- Separates one side of a motor coil from the steel tooth that it is wound on, and from the next coil.
- Section, from the motor's axis, x along the tooth: flank at y = 1.9 mm from x = 14.8 to 23; steel across both ends, but at x = 14.8 only as far as y = 2.9, with the slot's mouth open beyond; inner corners R0.4; open toward the slot's middle, a line at 15° to x.
- The next coil, of another phase, lies beyond that line with a liner of its own.
- The steel is 52.5 mm long. The coil's heads rise 6.9 mm beyond each end, over plastic bridges 3 mm high.
- 340 V peak; 2.5 mm of surface path wanted from wire to steel.
- The wire, 0.6 mm over enamel, is laid by machine from the open side.
- To 130 °C for long periods, varnished.
- Each motor takes 24, so 120,000 a year.

Copper needs the slot's room, so the liner is only 0.15 mm thick: polyester film laminated with aramid paper, for 155 °C. It is cut flat on a steel-rule die and creased hot along four lines. A moulded wall could hardly be that thin over this length.

The creased strip lies along the tip, flank and floor of the slot. Its two flaps stay open for winding and are then folded over the turns, lapping by 2.5 mm, so the coil's side is shut in. Since the neighbour does the same, at least two layers part the phases.

Every panel stands at least 2.5 mm past the steel, which gives the surface path. The floor and the long flap run on to 6.6 mm, beside the coil's heads, so these are screened from each other as well. The other panels stop at 2.5 mm, below the tops of the 3 mm bridges, because the wire turns across the tooth.

The part in CadQuery (millimetres):

```python
"""Slot liner. It closes round one side of a coil; its flaps are folded over after winding, so two layers part the phases."""

import math
import cadquery as cq

TEETH = 12
STACK_LENGTH = 52.5
TOOTH_WIDTH = 3.8
TIP_BACK = 14.8
SLOT_FLOOR = 23
SLOT_CORNER = 0.4
LINER_WALL, LINER_PLAY, LINER_LAP, LINER_OVERHANG, LINER_SCREEN = 0.15, 0.01, 2.5, 2.5, 6.6  # lap and overhang are the creepage for 240 V
TOOTH_PITCH = 360 / TEETH


def tan(degrees):
    return math.tan(math.radians(degrees))


def beside_slot_middle(x, gap):
    """The point at x that lies the gap short of the slot's middle."""
    return x, x * tan(TOOTH_PITCH / 2) - gap / math.cos(math.radians(TOOTH_PITCH / 2))


def liner_corners(depth):
    """The liner's line at a depth under its outer face: short flap, tip, flank, floor, and the long flap that laps over the short one."""
    tip, flank, floor = TIP_BACK + depth, TOOTH_WIDTH / 2 + depth, SLOT_FLOOR - depth
    long, short = LINER_PLAY + depth, 2 * LINER_PLAY + LINER_WALL + depth
    return [beside_slot_middle(TIP_BACK + LINER_WALL + LINER_LAP, short), beside_slot_middle(tip, short), (tip, flank), (floor, flank),
            beside_slot_middle(floor, long), beside_slot_middle(TIP_BACK, long)]


LINER_BENDS = (LINER_WALL, SLOT_CORNER - LINER_WALL, SLOT_CORNER - LINER_WALL, LINER_WALL)  # inside radii
LINER_SCREEN_Y = TOOTH_WIDTH / 2 + SLOT_CORNER + 0.2

outer, inner = liner_corners(0), liner_corners(LINER_WALL)
liner = (
    cq.Workplane("XY")
    .polyline([*outer, *reversed(inner)])
    .close()
    .extrude(STACK_LENGTH / 2 + LINER_SCREEN, both=True)
)
for corners, more in ((outer, LINER_WALL), (inner, 0)):
    for (x, y), radius in zip(corners[1:], LINER_BENDS):
        liner = liner.edges("|Z").edges(cq.selectors.NearestToPointSelector((x, y, 0))).fillet(radius + more)

# Floor and long flap run on beside the coil's heads; the rest ends where the wire turns
between, end = 1.5 * LINER_PLAY + LINER_WALL, SLOT_FLOOR - 1
for side in (1, -1):
    liner = liner.cut(
        cq.Workplane("XY", origin=(0, 0, side * (STACK_LENGTH / 2 + LINER_OVERHANG)))
        .polyline([(TIP_BACK - 1, 0), (SLOT_FLOOR + 1, 0), (SLOT_FLOOR + 1, LINER_SCREEN_Y), (end, LINER_SCREEN_Y),
                   beside_slot_middle(end, between), beside_slot_middle(TIP_BACK - 1, between)])
        .close()
        .extrude(side * LINER_SCREEN)
    )

result = liner
```
